This spindle carries the front wheel of a tractor track. Measure from the wheel's middle plane, outboard positive.

- It is welded into 40 mm holes in both walls of a steel box, whose faces are at −135.7 and −85.7. The far face slides on a flat.
- Inner bearing cone: 28.575 mm bore, 3.5 mm corner, seated against the spindle at −61.
- Outer cone: 19.05 mm bore, outboard face at +32. Then come a 3 mm washer, a slotted M16 × 1.5 nut 19 mm high and a 4 mm split pin.
- A seal lip runs on 40 mm diameter at −64.
- The grease cap is closed at +62.

The track pulls with 13.2 kN, square to the spindle, in the middle plane. We make 2,000 a year.

The critical place is the shoulder at −61, where the spindle drops to the inner cone's bore. The pull bends it there with 13.2 kN × 61 mm = 805 N·m. On 28.6 mm diameter that is 352 MPa, right at the limit of ordinary structural steel. I use 42CrMo4, and preheat it so that it can be welded safely.

The shoulder has a 3 mm fillet, the largest round figure that the cone's 3.5 mm corner clears. The cones slip on with 0.02 mm of play.

The shank is 39.6 mm, to enter the box's holes, and stops 1 mm inside the far face so that it cannot rub on the flat. It then steps up to 40 mm for the seal. The thread ends at +57, inside the cap, and the pin's hole at 51.5 lines up with the nut's slots. The piece is turned from bar, and its seats are masked for painting.

The part in OpenSCAD (millimetres):

```openscad
// Spindle.

$fn = 96;

TREAD = 1321;
HUB_IN = -70;
INNER_BEARING = [28.575, 63.5, 20.6, 20.6, 15.9];  // 15112/15250: bore, outside, widths
OUTER_BEARING = [19.05, 49.225, 18, 19.05, 14.3];  // 09067/09195: bore, outside, widths
INNER_CONE_Z = -61;
OUTER_CONE_Z = 32;
SEAL_SEAT = 40;
SHOULDER_R = 3;
SPINDLE_THREAD = 16;  // M16 x 1.5
SPINDLE_END = 57;
SPLIT_PIN_Z = 51.5;
SLIP_FIT = 0.02;
WELD_FIT = 0.4;
ARM_Y = 461;
ARM_D = 76;
ARM_WALL = 5;
WAY_H = 45;
INNER_CUP_Z = INNER_CONE_Z + INNER_BEARING[2];
OUTER_CUP_Z = OUTER_CONE_Z - OUTER_BEARING[2];
WAY_Y = sqrt(pow(ARM_D / 2, 2) - pow(ARM_D / 2 - ARM_WALL, 2)) + WAY_H;  // the slideway's face
SPINDLE_ROOT = ARM_Y + WAY_Y - TREAD / 2;

INNER_JOURNAL = (INNER_BEARING[0] - SLIP_FIT) / 2;
OUTER_JOURNAL = (OUTER_BEARING[0] - SLIP_FIT) / 2;
SHANK_R = (SEAL_SEAT - WELD_FIT) / 2;
SHANK_END = HUB_IN - 10;

// The fillet between the inner journal and its shoulder
SHOULDER_FILLET = [
    for (i = [0 : $fn / 4])
        let (a = 270 - i * 360 / $fn)
        [INNER_JOURNAL + SHOULDER_R * (1 + cos(a)), INNER_CONE_Z + SHOULDER_R * (1 + sin(a))]
];

// Half section, as [radius, z]
SPINDLE_LINE = [
    [SHANK_R - 1, SPINDLE_ROOT + 1],
    [SHANK_R, SPINDLE_ROOT + 2],
    [SHANK_R, SHANK_END],
    [SEAL_SEAT / 2, SHANK_END + 2],
    [SEAL_SEAT / 2, INNER_CONE_Z - 1.5],
    [SEAL_SEAT / 2 - 0.8, INNER_CONE_Z],
    each SHOULDER_FILLET,
    [INNER_JOURNAL, INNER_CUP_Z + 4],
    [OUTER_JOURNAL, OUTER_CUP_Z - 4],
    [OUTER_JOURNAL, OUTER_CONE_Z - 3],
    [SPINDLE_THREAD / 2, OUTER_CONE_Z - 1],
    [SPINDLE_THREAD / 2, SPINDLE_END - 1],
    [SPINDLE_THREAD / 2 - 1, SPINDLE_END]
];

module spindle() {
    rotate_extrude()
        polygon([[0, SPINDLE_ROOT + 1], each SPINDLE_LINE, [0, SPINDLE_END]]);
}

module split_pin_hole() {
    translate([0, 0, SPLIT_PIN_Z])
        rotate([0, 90, 0])
            cylinder(r = 2, h = 2 * SPINDLE_THREAD, center = true);
}

difference() {
    spindle();
    split_pin_hole();
}
```
